- Carries a robot's roll drive between two horizontal plates, 114 mm apart.
- Datum: the carriage's front face at mid-height; distances run forwards.
- The plates' M6 x 25 screws come through 10 mm of plate at 35, 125, 215 and 330, above and below. They sit 10 mm behind the drive housing's mounting face.
- The housing's axis is at 293. It has a 70 mm spigot, 3 long, and four M6 threads on an 86 circle, on the vertical and horizontal lines.
- A 60 mm round gearbox passes back through the wall. Its 60 mm square flange, with its corners cut off by 3 mm, begins 11 mm behind the mounting face.
- Around 120, two M8 sensor leads and two 4 mm air hoses with M5 fittings must unplug on both faces.
- Load: 290 N m of tool overhang in a hard stop and 44 N m of roll torque.
- Dry hall; a single piece a year.

The wall needs an accurate bore, a pocket and threads in its edges, so I mill it from 6061-T6 and anodise it. It measures 350 x 114 x 20 mm. In 20 mm, the M6 edge threads run in the middle with 7 mm of metal on either side.

The 70 mm bore centres the housing's spigot. The gearbox's square flange is about 81 mm across its corners and would not pass that bore. A 73 mm square pocket, 10 mm deep from the back, makes room for it with 1 mm to spare in depth. The four housing screws sit just outside the pocket, so their heads bear on full thickness.

At 120 there are two 8.2 mm holes for sensor feed-throughs. Between them run two 3.2 mm air ways, threaded M5 at both ends, so the wall itself is the hose coupling.

CAD program (CadQuery, mm):

```python
"""Bracket wall. The carriage's front face is at x = 0, forwards is -x and up is +y; the back is at z = 0, the housing's mounting face at z = 20."""

import math
import cadquery as cq

BOTH = (-1, 1)
PITCH = {5: 0.8, 6: 1}
CLEARANCE = {6: 6.6}  # ISO 273, medium
LEAD_IN = 0.5
M8_PLUG = 8
CAR_W = 114
BRACKET_L = 350
WALL_SCREWS = (35, 125, 215, 330)
WALL_T = 20
WALL_PORTS_X = -120
ROLL_OUT = BRACKET_L - CAR_W / 2
BARREL_SPIGOT = 70
BARREL_CIRCLE = 86
LEAD_PORTS = 54
AIR_PORTS = 18


def tap_depth(m, engaged):
    """Blind threads, with room under the screw's tip for the tap's lead."""
    return engaged + math.ceil(3.5 * PITCH[m])


half = CAR_W / 2
air_ports = [(0, side * AIR_PORTS / 2) for side in BOTH]
lead_ports = [(0, side * LEAD_PORTS / 2) for side in BOTH]

# A bored seat with its lead-in.
wall = (
    cq.Workplane("XY")
    .box(BRACKET_L, CAR_W, WALL_T, centered=(False, True, False))
    .translate((-BRACKET_L, 0, 0))
    .faces(">Z").workplane(origin=(-ROLL_OUT, 0, WALL_T))
    .hole(BARREL_SPIGOT)
    .faces(">Z").edges("%CIRCLE").chamfer(LEAD_IN)
)

# room for the gearbox's square motor flange
flange_room = (
    cq.Workplane("XY", origin=(-ROLL_OUT, 0, 0))
    .rect(BARREL_SPIGOT + 3, BARREL_SPIGOT + 3)
    .extrude(WALL_T / 2)
    .edges("|Z").fillet(8)
)
wall = (
    wall.cut(flange_room)
    .faces(">Z").workplane(origin=(-ROLL_OUT, 0, WALL_T))
    .polarArray(BARREL_CIRCLE / 2, 0, 360, 4)
    .hole(CLEARANCE[6])
)

# Holes for two sensor feed-throughs, and two air ways with a thread at each end.
wall = (
    wall.faces(">Z").workplane(origin=(WALL_PORTS_X, 0, WALL_T))
    .pushPoints(lead_ports).hole(M8_PLUG + 0.2)
    .faces(">Z").workplane(origin=(WALL_PORTS_X, 0, WALL_T))
    .pushPoints(air_ports).hole(3.2)
    .faces(">Z").workplane(origin=(WALL_PORTS_X, 0, WALL_T))
    .pushPoints(air_ports).hole(5, tap_depth(5, 4))
    .faces("<Z").workplane(origin=(WALL_PORTS_X, 0, 0))
    .pushPoints(air_ports).hole(5, tap_depth(5, 4))
)

screw_holes = (
    cq.Workplane("XZ", origin=(0, half, WALL_T / 2))
    .pushPoints([(-x, 0) for x in WALL_SCREWS])
    .circle(6 / 2)
    .extrude(tap_depth(6, 15))
)
wall = wall.cut(screw_holes).cut(screw_holes.mirror("XZ"))

result = wall
```
